Turn a crank pin's circle into an arm's swing. The datum is the shoulder axis, with distances outward from the robot's middle plane.

- Crank pin: 2.5 mm steel, on a 2.6 mm radius about a point 8.84 mm in front of the shoulder axis. It stands out of a face at 17.1 mm and ends at 25.3.
- Torso: two halves that close on the axis. Ribs with a 6.2 mm bore lie at 26 to 27.2 mm; the next ribs begin at 30.0, with a 9.2 mm bore. Behind the fork, the rear half has a rib at 17.45 to 18.6 mm, which begins 4.4 mm behind the axis.
- Arm: a 6.25 mm bore from 29.8 mm.
- Detent disc: 35.2 to 39.0 mm, driven by flats, 4.5 mm across in its bore; it must slide.
- Spring: from 39.0 to 46.8 mm, where it needs a stop.

The detent passes about 190 N mm. A child may pull the arm outward with 67 N. It runs at 67 cycles a minute; 400,000 pieces a year.

Fork, stem and retaining flange form one acetal moulding, which slides on the steel pin without a bush. It parts through the stem, and slides core the stem from both ends.

The fork lies from 17.3 to 20.5 mm. Its slot is 2.64 mm wide and spans the pin's whole path, 6.2 to 11.4 mm from the axis. The swing is asin(2.6 / 8.84), or 17 degrees each way. With the pin at the far end, 190 N mm means 17 N, and 30 MPa at the root of a tine.

A flange with two ears sits between the torso's ribs, from 27.4 to 29.8 mm. The closed torso traps it, so a pull of 67 N rests on solid ears at about 16 MPa and not on a snap catch.

The 6 mm stem carries flats 4.4 mm across for the detent. They end at 38.5 mm, so the spring presses on the disc alone. A pilot hole in the end takes a washer-headed screw as the spring's stop.

The part in FreeCAD (millimetres):

```python
"""Shoulder lever. About the shoulder's axis, z outward; the fork lies along x. Its flange is trapped in the torso, and the arm is screwed on to its stem."""

import math
import FreeCAD as App
import Part
from FreeCAD import Vector

FINE_DRAFT = 0.6  # ribs, bores and long posts
PLAY, LEAD_IN = 0.2, 0.3
PILOT = 1.75
WASHER_SCREW = 6
JOURNAL_END = 29.8
STEM_D = 6
RIB_X = (26, 27.2)
STEM_FLATS = 4.4
STEM_END = 46.8
RATCHET_X = (35.2, 39)
FLATS_END = RATCHET_X[1] - 0.5  # the stem's flats end inside the ratchet, so that the spring bears on the ratchet alone
WHEEL_TEETH = 32
PINION_TEETH = 10
CENTRES = 10.7
CRANK_Y = CENTRES * math.sin(math.pi * 13 / (WHEEL_TEETH + PINION_TEETH))  # from the shoulder's axis forward to the crank's, as the gears set it
ARM_THROW = 2.6
ARM_PIN = 2.5
LEVER_X = (17.3, 20.5)


def tan(degrees):
    return math.tan(math.radians(degrees))


Z = Vector(0, 0, 1)


def rod(at, way, d, length, draft=0):
    """A round body from at along way, which narrows by its draft."""
    if draft:
        return Part.makeCone(d / 2, d / 2 - length * tan(draft), length, at, way)
    return Part.makeCylinder(d / 2, length, at, way)


def pilot(at, way, depth):
    """The hole in which a screw forms its thread."""
    return rod(at, way, PILOT, depth, FINE_DRAFT)


def mirrored(points):
    return [*points, *[(-u, v) for u, v in reversed(points) if u]]


def prism(points, start, end):
    """An outline drawn in plan, from level start to level end."""
    corners = [Vector(x, y, start) for x, y in points]
    return Part.Face(Part.makePolygon(corners + corners[:1])).extrude(Z * (end - start))


def slab(levels, end):
    """A slab between two levels, from the axis out to x = end; it narrows by its draft on the way."""
    sections = []
    for x in (0, end):
        inset = abs(x) * tan(FINE_DRAFT)
        y, low, high = 6 - inset, levels[0] + inset, levels[1] - inset
        corners = [Vector(x, -y, low), Vector(x, y, low), Vector(x, y, high), Vector(x, -y, high)]
        sections.append(Part.makePolygon(corners + corners[:1]))
    return Part.makeLoft(sections, True, True)


def flatted(d, across, start, end):
    """A round body with two flats, which look along x."""
    flats = Part.makeBox(across, 2 * d, end - start, Vector(-across / 2, -d, start))
    return rod(Vector(0, 0, start), Z, d, end - start).common(flats)


reach, half, root, hub = CRANK_Y + ARM_THROW + 1.6, ARM_PIN / 2 + 0.07, CRANK_Y - ARM_THROW - PLAY, 3.9
fork = [(-hub, 1.6), (-1.6, hub - 0.1), (0, hub), (root, hub - 0.2), (reach, half + 1.3)]
slot = [(root, half), (reach - 0.8, half + 0.06), (reach + 0.2, half + 0.55)]
ears = mirrored([(0, hub), (7, 1.8), (7, -1.8), (0, -hub)])

bodies = []
for plan, levels, ends in (
    ([*fork, *[(x, -y) for x, y in reversed(fork)]], LEVER_X, (-hub, reach)),
    (ears, (RIB_X[1] + PLAY, JOURNAL_END), (-7, 7)),
):
    for end in ends:
        bodies.append(slab(levels, end).common(prism(plan, 0, STEM_END)))

tip_d = STEM_FLATS - 0.1
bodies += [
    rod(Vector(0, 0, LEVER_X[1] - 1), Z, STEM_D, RATCHET_X[0] - LEVER_X[1] + 0.5),
    flatted(STEM_D, STEM_FLATS, RATCHET_X[0] - 0.5, FLATS_END),
    rod(Vector(0, 0, FLATS_END), Z, tip_d, STEM_END - LEAD_IN - FLATS_END),
    rod(Vector(0, 0, STEM_END - LEAD_IN), Z, tip_d, LEAD_IN, 45),  # the chamfer at the stem's end
]
lever = bodies[0].multiFuse(bodies[1:]).removeSplitter()

for hole in (
    prism([*slot, *[(x, -y) for x, y in reversed(slot)]], *LEVER_X),
    rod(Vector(root, 0, LEVER_X[0]), Z, 2 * half, 4),
    rod(Vector(0, 0, LEVER_X[0]), Z, 2.9, RATCHET_X[0] - LEVER_X[0], FINE_DRAFT),
    pilot(Vector(0, 0, STEM_END), -Z, WASHER_SCREW + 2),
):
    lever = lever.cut(hole)

result = lever.removeSplitter()
Part.show(result)
```
